A pergola's roof arch ends in a level piece that crosses the top of a corner post, and 40,000 of these are needed a year. With the post's axis and top face as datum, the arch continues from 45 mm inboard as a 25 x 50 mm steel tube with a 1 mm wall, rising at 11°, its centre line 25 mm above the post; an eave bar 25 mm wide crosses at the post's axis and fills the lower 24.5 mm. Two M6 screws, 21 mm either side of the axis, come down from above into the post and hold against 750 N of uplift, the outer end carries only a push-in cap, which adds 2.5 mm to its length, and may reach 235 mm from the axis with it, and rain must not collect inside.

Since it is welded to the rising tube, this piece uses the same 25 x 50 x 1 mm S235 section, sawn, milled, drilled and powder coated after welding.

- **Inner end:** cut at 5.5°, half the change of slope, so that both tubes show the same outline at the weld.
- **Crossing:** a notch from below, 26.2 mm wide and 25.5 mm deep, leaves 1.2 mm across the eave bar and 1 mm above it. Outboard of it lie only one screw, the tail's own weight and its cap, so the weakened section sees little bending.
- **Screws:** tightening across a hollow 50 mm tube would crush its walls. The top wall therefore has 9.2 mm holes that admit a steel spacer, and the bottom wall 7 mm holes on which the spacer stands.
- **Outer end:** cut at 45° with the top longer, so the end faces partly downward. A 5 mm hole underneath drains the tube and can catch the cap.

CAD program (CadQuery, mm):

```python
"""Arch tail: x runs inboard from the post's axis, and z = 0 is the tube's centre line, 25 mm above the post's top face."""

import math

import cadquery as cq

SPAN = 3100  # post centres, across the arch
ARCH_L = 3570  # over the tips
SLOPE = 11
KNEE = 45
WALL, TUBE_R = 1, 2  # wall and corner of the frame's tubes
BEAM_W, BEAM_H, TIP = 25, 50, 45  # beam tube, and the angle of its tips
NOTCH_W, NOTCH_D = BEAM_W + 1.2, BEAM_H / 2 + 0.5  # halving joint over each post
HEAD_SCREW = 21
CAP_T = 2.5
BARB_HOLE_D = 5
DRAIN_X = 40  # the hole under each tip also drains the beam
CLEAR_D = 7
SPACER_HOLE = 9.2
ARCH_TIP = BEAM_H / 2 + CAP_T - (ARCH_L - SPAN) / 2
HEAD_SEATS = [(s * HEAD_SCREW, 0) for s in (1, -1)]


def mitre(x, angle):
    """A cut across the x axis; its angle moves the top edge toward +x."""
    shift = BEAM_H * math.tan(math.radians(angle))
    return [(x - shift, -BEAM_H), (x + shift, BEAM_H)]


def beam(start, end, start_cut=0, end_cut=0):
    """Beam tube along x."""
    length = end - start + 2 * BEAM_H
    plane = cq.Workplane("YZ", origin=(start - BEAM_H, 0, 0))
    bore = (
        plane.rect(BEAM_W - 2 * WALL, BEAM_H - 2 * WALL)
        .extrude(length)
        .edges("|X")
        .fillet(TUBE_R - WALL)
    )
    tube = plane.rect(BEAM_W, BEAM_H).extrude(length).edges("|X").fillet(TUBE_R).cut(bore)
    side = (
        cq.Workplane("XZ")
        .polyline(mitre(start, start_cut) + mitre(end, end_cut)[::-1])
        .close()
        .extrude(BEAM_W, both=True)
    )
    return tube.intersect(side)


top = cq.Workplane("XY", origin=(0, 0, BEAM_H / 2))
bottom = cq.Workplane("XY", origin=(0, 0, -BEAM_H / 2))

notch = bottom.rect(NOTCH_W, 2 * BEAM_W).extrude(NOTCH_D)

# The spacer passes the near wall of a tube and stands on the far one.
screw_holes = top.pushPoints(HEAD_SEATS).circle(CLEAR_D / 2).extrude(-BEAM_H)
spacer_holes = top.pushPoints(HEAD_SEATS).circle(SPACER_HOLE / 2).extrude(-2 * WALL)

drain = bottom.center(ARCH_TIP + DRAIN_X, 0).circle(BARB_HOLE_D / 2).extrude(2 * WALL)

result = (
    beam(ARCH_TIP, KNEE, -TIP, -SLOPE / 2)
    .cut(notch)
    .cut(screw_holes)
    .cut(spacer_holes)
    .cut(drain)
)
```
